- The wiped front face of a laboratory mixer's controls: it shows a display and two lamps, and a key is pressed through it.
- It lies in a recess of 94.6 × 88.6 mm, 0.5 mm deep, corners 3.3 mm. Positions are from the recess centre, x right, y up.
- Seen through it: display window 43 × 16 mm at (-10.5, 13.5); lamps at (-31.5, -6) and (-31.5, -16.5).
- Key: domed cap 9 mm across in a 14 mm hole at (6, -9), travel 0.25 mm. Its flat top, 3 mm across, lies 0.1 mm below the recess floor, and its edge 0.6 mm lower.
- Passing through it: a mains switch in a 19.4 × 13 mm cut-out at (-21.5, -31.5), whose 21 × 15 mm gasket seals on this face; a round collar of 11 mm at (24.5, -32).
- Drips, and wiping with 70% ethanol.
- 3,000 a year.

A face that is wiped and dripped on should have as few openings as possible, so one clear polyester film runs unbroken over display, lamps and key. It is printed on its back, where ethanol can't reach the ink, and glued down.

The key sets the thickness, since a thicker film is strained more by the same bend. Over the domed cap the film spans 5.5 mm, from the flat top to the hole's edge, while it moves 0.35 mm: √(5.5² + 0.35²) / 5.5 is about 0.2% more length. Bending adds 3 × 0.18 × 0.35 / 5.5², or 0.6%, in a plain strip, and about twice that round the small flat. That makes some 1.5% in all, which 0.18 mm polyester takes. A flat cap would leave a ring of only 2.5 mm, and bending alone would reach 3%, so the dome must stay.

The sheet is 94 × 88 mm with 3 mm corners, 0.3 mm clear of the recess all round. Only two openings are cut. One matches the switch's cut-out, so the gasket presses on film at every side; the other is 12 mm, 0.5 mm clear of the collar. A steel-rule die cuts outline and openings.

The part in CadQuery (millimetres):

```python
"""Overlay. Clear film, printed on its back, that runs unbroken over the display, the lamps and the mode key.

The origin lies on the film's back, 70.5 mm below the recess centre; x right, y up, z toward the user.
"""

import cadquery as cq

OVERLAY = (94, 88)
OVERLAY_Y = 70.5
OVERLAY_R = 3
OVERLAY_T = 0.18
ROCKER_AT = (-21.5, 39)
ROCKER_CUT = (19.4, 13)
DIAL_AT = (24.5, 38.5)
COLLAR_HOLE = 12

rocker_cut = (
    cq.Workplane("XY")
    .moveTo(*ROCKER_AT)
    .rect(*ROCKER_CUT)
    .extrude(OVERLAY_T)
    .edges("|Z")
    .fillet(0.5)
)
collar_hole = cq.Workplane("XY").moveTo(*DIAL_AT).circle(COLLAR_HOLE / 2).extrude(OVERLAY_T)

overlay = (
    cq.Workplane("XY")
    .moveTo(0, OVERLAY_Y)
    .rect(*OVERLAY)
    .extrude(OVERLAY_T)
    .edges("|Z")
    .fillet(OVERLAY_R)
    .cut(rocker_cut)
    .cut(collar_hole)
)

result = overlay
```
